A 400 W servo motor bolts to its machine by this end piece, which also carries the front bearing and the shaft seal. Positions run from the mounting face, z = 0, with the shaft toward +z.

- Machine: 50 h7 pilot, 3 mm high; four M4 screws on a 70 mm circle, on the diagonals, entered from behind. Face within 60 mm square; nothing else ahead of z = 0.
- Bearing: 35 mm outside, 11 wide, front at z = -7. It must slide, pushed back by a 34.6 x 29 mm wave washer, 1.7 high in use.
- Seal: 26 mm outside, 7 wide, front at z = 2.7.
- Frame: ends at z = -8; 54 mm bore; cross section 60 mm over 39 mm lobes; M3 threads at (16, 26.5) and each quarter turn. The joint must resist water jets.
- Winding resin starts at z = -18.7, or -17.6 beyond radius 21.
- Loads: 325 N radial at the bearing, 3.8 N m.
- 100,000 a year.

Bearing, seal, pilot and frame joint must share one axis, so one A380 die casting holds them all, and their seats are turned after casting.

The bearing seat is 35.01 mm, so the ring can slide. A 1 mm lip separates the washer from the seal. A 4 mm long spigot of 53.97 mm enters the frame; its groove squeezes a 1 mm O-ring by 0.2 mm.

The frame screws' heads are 3 mm high and must stay behind the mounting face, so they sit in notches 3.4 mm deep with 4.6 mm of metal under them. At 3.8 N m each screw's share is only 3.8 / (4 × 0.031) = 31 N.

Rings are cored into both faces, with 2 to 3° of draft, to avoid thick metal. They leave 3 mm round the bearing and a 3.5 mm web where they overlap. The ears are 6.5 mm thick; behind them a 1.5 mm collar follows the frame's cross, so the M4 screws stay reachable. The bearing hub ends at z = -18, 0.7 mm short of the resin.

The part in FreeCAD (millimetres):

```python
"""Front flange."""

import math
import FreeCAD as App
import Part
from FreeCAD import Vector

SQUARE = 60
LOBE, LOBE_R, SCALLOP_R = 39, 2.5, 4.5  # the section is a cross; its scallops let a key reach the mounting screws
FLANGE_T, EAR_T, EAR_R = 8, 6.5, 4.5
PILOT_D, PILOT_H = 50, 3  # IEC 60072 style face of a 60 mm servo motor: pilot 50 h7, four M4 on a circle of 70
MOUNT_PCD, MOUNT_HOLE, MOUNT_CHAMFER = 70, 4.5, 0.4
SCREW_OUT, SCREW_ASIDE = 26.5, 16  # the screws in the corners of the lobes
NOTCH_W, NOTCH_DEEP = 6.6, 3.4  # room for their heads in the flange
CAST_OUT = 2
CAST_IN = 3
LEAD_IN = 0.5
M3_CLEAR = 3.4
Z_FRAME = -FLANGE_T
Z_SEAL = 2.7
Z_FRONT_BEARING = -7
FRONT_BEARING = (15, 35, 11)  # 6202: bore, outside, width
SEAL_OD, SEAL_W, SEAL_STOP_D = 26, 7, 22.5
WAVE_HIGH = 1.7
FRONT_BORE = 54
SPIGOT_L, SPIGOT_WALL, SPIGOT_PLAY = 4, 2.6, 0.03
GROOVE_W = 1.4
GROOVE_DEEP = 0.8
GROOVE_FROM = 1.2
HUB_WALL, CAST_R = 3, 0.8
FACE_RECESS = (16, 22, -1)  # radii and floor of the recess in the pilot
WEB_BACK = -4.5  # floor of the pocket behind it
SEAT_PLAY = 0.01


def tan(degrees):
    return math.tan(math.radians(degrees))


def turned(x, y, degrees):
    a = math.radians(degrees)
    return (x * math.cos(a) - y * math.sin(a), x * math.sin(a) + y * math.cos(a))


def four(x, y):
    return [tuple(round(v, 6) for v in turned(x, y, 90 * k)) for k in range(4)]


FRAME_SCREWS = four(SCREW_ASIDE, SCREW_OUT)
MOUNT_HOLES = four(*turned(MOUNT_PCD / 2, 0, 45))


def rounded_wire(corners):
    """A closed wire through (point, radius) corners; radius 0 leaves a corner sharp."""
    ends, arcs = [], []
    for i, (p, r) in enumerate(corners):
        if not r:
            ends.append((p, p))
            arcs.append(None)
            continue
        a = (corners[i - 1][0] - p).normalize()
        b = (corners[(i + 1) % len(corners)][0] - p).normalize()
        half = a.getAngle(b) / 2
        start, end = p + a * (r / math.tan(half)), p + b * (r / math.tan(half))
        middle = p + (a + b).normalize() * (r / math.sin(half) - r)
        ends.append((start, end))
        arcs.append(Part.Arc(start, middle, end).toShape())
    edges = []
    for i, arc in enumerate(arcs):
        edges.append(Part.LineSegment(ends[i - 1][1], ends[i][0]).toShape())
        if arc:
            edges.append(arc)
    return Part.Wire(edges)


def square_outline(z, inset=0):
    """The outline of the square plate at height z, drawn in by inset."""
    s = SQUARE / 2 - inset
    return rounded_wire([(Vector(*turned(s, s, 90 * k), z), EAR_R - inset) for k in range(4)])


def cross_outline(z, inset=0):
    """The section of the frame at height z, drawn in by inset."""
    s, l = SQUARE / 2 - inset, LOBE / 2 - inset
    quarter = [(s, -l, LOBE_R - inset), (s, l, LOBE_R - inset), (l, l, SCALLOP_R + inset)]
    return rounded_wire([(Vector(*turned(x, y, 90 * k), z), r) for k in range(4) for x, y, r in quarter])


def lathe_section(points, rounds=()):
    """A half section of (radius, z) points, to revolve about z; the corners named in rounds get the casting radius."""
    return Part.Face(rounded_wire([(Vector(p[0], 0, p[1]), CAST_R if p in rounds else 0) for p in points]))


def spigot_side(bore, z, way):
    """The outside of a spigot with its O-ring groove and lead-in, from its root at z to its tip."""
    r, floor = (bore - SPIGOT_PLAY) / 2, bore / 2 - GROOVE_DEEP
    steps = [(r, 0), (r, GROOVE_FROM), (floor, GROOVE_FROM), (floor, GROOVE_FROM + GROOVE_W), (r, GROOVE_FROM + GROOVE_W), (r, SPIGOT_L - LEAD_IN), (r - LEAD_IN, SPIGOT_L)]
    return [(x, z + way * s) for x, s in steps]


FRONT_HUB_END = Z_FRONT_BEARING - FRONT_BEARING[2]
FRONT_SEAT_FLOOR = Z_FRONT_BEARING + WAVE_HIGH


def flange_recesses():
    """The cored rings in the pilot and behind it: outline points, the middle two of each being the corners to round."""
    inner, outer, floor = FACE_RECESS
    lean = (PILOT_H - floor) * tan(CAST_IN)
    front = [(inner, PILOT_H), (inner + lean, floor), (outer - lean, floor), (outer, PILOT_H)]
    hub, rim, tip = FRONT_BEARING[1] / 2 + HUB_WALL, FRONT_BORE / 2 - SPIGOT_WALL, Z_FRAME - SPIGOT_L
    back = [(rim, tip), (rim - (WEB_BACK - tip) * tan(CAST_IN), WEB_BACK), (hub + (WEB_BACK - FRONT_HUB_END) * tan(CAST_OUT), WEB_BACK), (hub, FRONT_HUB_END)]
    return front, back


def slot_outline(r, z):
    x, y1, y2 = SCREW_ASIDE, SCREW_OUT, SCREW_OUT + NOTCH_W
    return Part.Wire([
        Part.Arc(Vector(x - r, y1, z), Vector(x, y1 - r, z), Vector(x + r, y1, z)).toShape(),
        Part.LineSegment(Vector(x + r, y1, z), Vector(x + r, y2, z)).toShape(),
        Part.Arc(Vector(x + r, y2, z), Vector(x, y2 + r, z), Vector(x - r, y2, z)).toShape(),
        Part.LineSegment(Vector(x - r, y2, z), Vector(x - r, y1, z)).toShape(),
    ])


def head_notch(stock):
    lean = (NOTCH_DEEP + stock) * tan(CAST_IN + 2)
    notch = Part.makeLoft([slot_outline(NOTCH_W / 2, -NOTCH_DEEP), slot_outline(NOTCH_W / 2 + lean, stock)], True, True)
    return notch.makeFillet(0.5, [e for e in notch.Edges if e.CenterOfMass.z < -NOTCH_DEEP + 0.01])


def flange_plate(stock=0):
    """The square plate and its collar, with the notches for the frame screws; the casting has stock on both faces."""
    top, bottom = stock, -FLANGE_T - stock
    plate = Part.makeLoft([square_outline(-EAR_T), square_outline(top, (top + EAR_T) * tan(CAST_OUT))], True, True)
    collar = Part.makeLoft([cross_outline(-EAR_T), cross_outline(bottom, (-EAR_T - bottom) * tan(CAST_OUT))], True, True)
    plate = plate.fuse(collar).removeSplitter()
    notch = head_notch(stock)
    for k in range(4):
        plate = plate.cut(notch.rotated(Vector(0, 0, 0), Vector(0, 0, 1), 90 * k))
    return plate


seat, seal, seal_floor = (FRONT_BEARING[1] + SEAT_PLAY) / 2, SEAL_OD / 2, Z_SEAL - SEAL_W
front, back = flange_recesses()
flange = flange_plate()
flange = flange.cut(Part.makeCylinder(PILOT_D / 2, 3 * FLANGE_T, Vector(0, 0, -1.5 * FLANGE_T)))
outline = [(seal + LEAD_IN, PILOT_H), *front, (PILOT_D / 2 - LEAD_IN, PILOT_H), (PILOT_D / 2, PILOT_H - LEAD_IN), (PILOT_D / 2, Z_FRAME),
           *spigot_side(FRONT_BORE, Z_FRAME, -1), *back, (seat + LEAD_IN, FRONT_HUB_END), (seat, FRONT_HUB_END + LEAD_IN), (seat, FRONT_SEAT_FLOOR),
           (SEAL_STOP_D / 2, FRONT_SEAT_FLOOR), (SEAL_STOP_D / 2, seal_floor), (seal, seal_floor), (seal, PILOT_H - LEAD_IN)]
core = lathe_section(outline, front[1:3] + back[1:3]).revolve(Vector(0, 0, 0), Vector(0, 0, 1), 360)  # pilot, spigot, bearing hub and seal bore
flange = flange.fuse(core).removeSplitter()
for x, y in MOUNT_HOLES:
    flange = flange.cut(Part.makeCylinder(MOUNT_HOLE / 2, 2 * FLANGE_T, Vector(x, y, -FLANGE_T)))
    flange = flange.cut(Part.makeCone(MOUNT_HOLE / 2 + MOUNT_CHAMFER, MOUNT_HOLE / 2, MOUNT_CHAMFER, Vector(x, y, -EAR_T)))
for x, y in FRAME_SCREWS:
    flange = flange.cut(Part.makeCylinder(M3_CLEAR / 2, 3 * FLANGE_T, Vector(x, y, -2 * FLANGE_T)))

result = flange.removeSplitter()
Part.show(result)
```
